Two of these blades make a drone rotor that turns anticlockwise seen from above, and each must lift 108 N at 2,100 rpm and 216 N at 3,000 rpm, the top speed. The blade swings on a 12 mm bush whose axis is upright and 38 mm from the rotor's, between two 32 mm washers with faces 13 mm apart; a 36 mm wide centre block stands 20 mm inboard of the bush's axis, and the blade must fold at least 90° either way before it meets that block. The next rotor's axis is 1,340 mm away, blades get broken in hire work and are changed in the field, and 1,600 are needed a year.

Frequent replacement points to a moulded blade, and 3,000 rpm to a strong one: glass-filled nylon, gated at the root so that the fibres lie along the pull. A tip radius of 610 mm leaves 120 mm between neighbouring discs.

The chord grows to 76 mm at 168 mm radius and falls to 24 mm at the tip. Pitch falls from 13° to 8° as speed rises outward. The eye is 34 mm across and 13 mm thick, which fills the washers' gap and clears the block by 3 mm.

The pull is about 0.2 kg × 314² × 0.26 m = 5.1 kN, or 19 MPa on the neck's 265 mm². Lift adds bending. The sections are thick and carry their bulk forward, against flutter, which a whirl test must check.

Such thickness would leave voids in one shot. So this piece is the second shot, moulded over a core that leaves skins of under 5 mm. Both edges end in a 0.8 mm land.

The part in build123d (millimetres):

```python
"""Anticlockwise propeller blade."""

import math
from functools import cache
from build123d import *

BLADE_BUSH_D = 12
PROP_RADIUS, BLADE_PIVOT, BLADE_ROOT_D, BLADE_ROOT_T, SHANK_W, SHANK_L = 610, 38, 34, 13, 32, 28
BLADE_ROWS = [(50, 13, 28, 11.5, 0), (66, 15.5, 35, 12, 0), (95, 18, 42, 11.2, 6), (130, 22, 58, 10, 12), (168, 27, 76, 9.4, 13), (215, 27, 73, 8.6, 13), (280, 25, 66, 7.7, 12.5),
              (360, 23, 58, 6.6, 11.5), (440, 20, 50, 5.3, 10.5), (520, 18, 43, 4.1, 9.5), (570, 16, 38, 3.1, 8.5), (595, 13, 33, 2.5, 8), (PROP_RADIUS, 7, 24, 2, 8)]
BLADE_EDGE = 0.8  # land on the leading and trailing edges
CORE_SHARE, CORE_INSET, CORE_ROWS, PIP_ROWS, PIPS_ALONG, PIP_D = 0.3, 3, BLADE_ROWS[:9], BLADE_ROWS[2:9:3], (0.2, 0.42), 3


def sin(degrees):
    return math.sin(math.radians(degrees))


def cos(degrees):
    return math.cos(math.radians(degrees))


def tan(degrees):
    return math.tan(math.radians(degrees))


def outline(points, plane=Plane.XY):
    """A face through corners (u, v) or (u, v, radius)."""
    edges, ends = [], []
    for k, corner in enumerate(points):
        before, at, after = (Vector(*points[(k + step) % len(points)][:2]) for step in (-1, 0, 1))
        if len(corner) < 3 or not corner[2]:
            ends.append((at, at))
            continue
        a, b = (before - at).normalized(), (after - at).normalized()
        half = a.get_angle(b) / 2
        reach = corner[2] / tan(half)
        ends.append((at + a * reach, at + b * reach))
        edges.append(Edge.make_three_point_arc(ends[-1][0], at + (a + b).normalized() * corner[2] * (1 / sin(half) - 1), ends[-1][1]))
    edges += [Edge.make_line(p[1], q[0]) for p, q in zip(ends, ends[1:] + ends[:1]) if (p[1] - q[0]).length > 1e-5]
    face = Face(Wire.combine(edges)[0])
    return plane * (face if face.normal_at().Z > 0 else -face)


def turned(profile):
    """A solid of revolution about z through corners (radius, z)."""
    return Solid.revolve(outline(profile, Plane.XZ), 360, Axis.Z)


def blade_point(row, u, side):
    """A point of a blade section, u of the chord behind the leading edge, between the upper (1) and the lower (-1) face. The blade lies along x from its pivot."""
    radius, lead, chord, thick, pitch = row
    swell = 3.08 * math.sqrt(u) * (1 - u) ** 1.5
    high = 0.16 * chord * u * (1 - u) * min(pitch / 10, 1) + side * (BLADE_EDGE + (thick - BLADE_EDGE) * swell) / 2
    y = lead - chord * u * cos(pitch)
    return Vector(radius - BLADE_PIVOT, y, y * tan(pitch) + high)


def blade_section(row, along=(0, 0.04, 0.12, 0.25, 0.4, 0.6, 0.8, 1), share=1):
    upper, lower = ([blade_point(row, u, side) for u in along] for side in (share, -share))
    steps = list(range(len(along)))
    return Wire([Edge.make_spline(upper, parameters=steps), Edge.make_line(upper[-1], lower[-1]), Edge.make_spline(lower[::-1], parameters=steps), Edge.make_line(lower[0], upper[0])])


def core_section(row):
    """The core reaches back as far as the blade is over 5 mm thick."""
    _, _, chord, thick, _ = row
    start, end = CORE_INSET / chord, (thick + 10) / 30
    return blade_section(row, (start, (2 * start + end) / 3, (start + 2 * end) / 3, end), CORE_SHARE)


@cache
def whole_blade():
    """For a rotor that turns anticlockwise, seen from above."""
    r, half, w = BLADE_ROOT_D / 2, BLADE_ROOT_T / 2, SHANK_W / 2

    def shank(x, high):
        y = w - high * tan(1)
        return Wire.make_polygon([(x, w, 0), (x, y, high), (x, -y, high), (x, -w, 0), (x, -y, -high), (x, y, -high)])

    with BuildPart() as blade:
        add(Solid.make_loft([blade_section(row) for row in BLADE_ROWS]))
        add(Solid.make_loft([shank(0, half - 0.2), shank(r + 1, half - 0.2), shank(SHANK_L, 2.5)], ruled=True))
        add(turned([(0, -half), (r - 0.1, -half), (r, 0), (r - 0.1, half), (0, half)]))
        Cylinder(BLADE_BUSH_D / 2 + 0.12, 2 * BLADE_ROOT_T, mode=Mode.SUBTRACT)
    return blade.part


@cache
def core_with_long_pips():
    r, half = BLADE_ROOT_D / 2 - CORE_INSET, CORE_SHARE * BLADE_ROOT_T / 2
    with BuildPart() as core:
        add(Solid.make_loft([core_section(row) for row in CORE_ROWS], ruled=True))
        with BuildSketch():
            Circle(r)
            Rectangle(SHANK_L - 2, SHANK_W - 2 * CORE_INSET, align=(Align.MIN, Align.CENTER))
        extrude(amount=half, both=True)
        for row in PIP_ROWS:
            for u in PIPS_ALONG:
                add(Pos(blade_point(row, u, 0) - Vector(2 * PIP_D, 0, 0)) * turned([(0, -8), (PIP_D / 2 - 0.3, -8), (PIP_D / 2, 0), (PIP_D / 2 - 0.3, 8), (0, 8)]))
    return core.part


@cache
def make_blade():
    with BuildPart() as blade:
        add(whole_blade())
        add(core_with_long_pips(), mode=Mode.SUBTRACT)
    return blade.part


result = make_blade()
```
